- Links a crank pin to the upright post of a leg in a six-legged walking robot. The post must stay upright while the pin circles.
- Datum: the pin's axis, and the outer face of the pin's flange.
- Crank pin: 0.8 mm hardened and tempered steel, free for 3.0 mm from the flange.
- Post: brass tube, 1.4 mm in diameter, square to the pin, with its axis 1.5 mm ahead of the pin's.
- The post stands 2.6 mm from the flange on front and rear legs, and 2.3 mm on middle legs. One part should serve both.
- Load: up to 4.6 N between pin and post, and 6.5 N mm of tilt.
- About 700 rpm, oiled by hand.
- Twelve a year.

The post passes so close to the pin that only 0.4 mm separates their surfaces. There is no room for a clamp or a cross hole, so the post lies in a round groove in the bearing's front and is soldered there.

The body is a brass sleeve 2.5 mm across and 2.9 mm long, which leaves 0.1 mm to the flange. Its 0.9 mm bore runs on the pin. At worst one half of it takes 4.6 / 2 + (4.6 x 1.05 + 6.5) / 1.45 = 10 N, or about 9 MPa. Free-cutting brass C360 suits the bore and the solder alike.

The groove is 1.5 mm wide in section, and 0.3 mm longer along the pin, so the post can stand at either of its two places. It is 0.45 mm deep, holds the post over about 1.9 mm of its height, and leaves 0.35 mm of wall over the bore.

Such a small sleeve is hard to hold for milling. So the groove is ball-milled while the piece is still on its bar, and only then is it turned, drilled and parted off.

CAD program (OpenSCAD, mm):

```openscad
/*
Crank bearing.

z runs outward along the pin's axis, from the bearing's inner end, 0.1 mm outside the flange's outer face; x points ahead, to the post.
WEB_X, CRANK_PIN_X, BEARING_X and post_x are measured from the robot's middle.
*/

$fn = 96;

// brass posts
TUBE_D = 1.4;
TUBE_BORE = 0.9;
WEB_X = 4.1;
WEB_T = 1.2;
GEAR_PLAY = 0.1;
CRANK_PIN_X = 8.6;  // outer end of a crank pin and of its bearing
PIN_FLANGE_H = 0.3;
BEARING_X = WEB_X + WEB_T + PIN_FLANGE_H + GEAR_PLAY;
BEARING_D = 2.5;
BEARING_L = CRANK_PIN_X - BEARING_X;
// a post stands in a round seat in the front of its bearing
POST_AHEAD = 1.5;
SEAT_D = 1.5;
post_x = [8.2, 7.9];  // front, middle

module tube(length, d = TUBE_D, bore = TUBE_BORE) {
    linear_extrude(height = length)
        difference() {
            circle(d = d);
            circle(d = bore);
        }
}

SEAT_X = POST_AHEAD + (SEAT_D - TUBE_D) / 2;
SEAT_Z = (post_x[0] + post_x[1]) / 2 - BEARING_X;
SEAT_L = post_x[0] - post_x[1];  // long enough for an end post and for a middle one

module seat() {
    translate([SEAT_X, 0, SEAT_Z])
        rotate([90, 0, 0])
            linear_extrude(height = 2 * BEARING_D, center = true)
                hull()
                    for (side = [-1, 1])
                        translate([0, side * SEAT_L / 2])
                            circle(d = SEAT_D);
}

difference() {
    tube(BEARING_L, BEARING_D);
    seat();
}
```
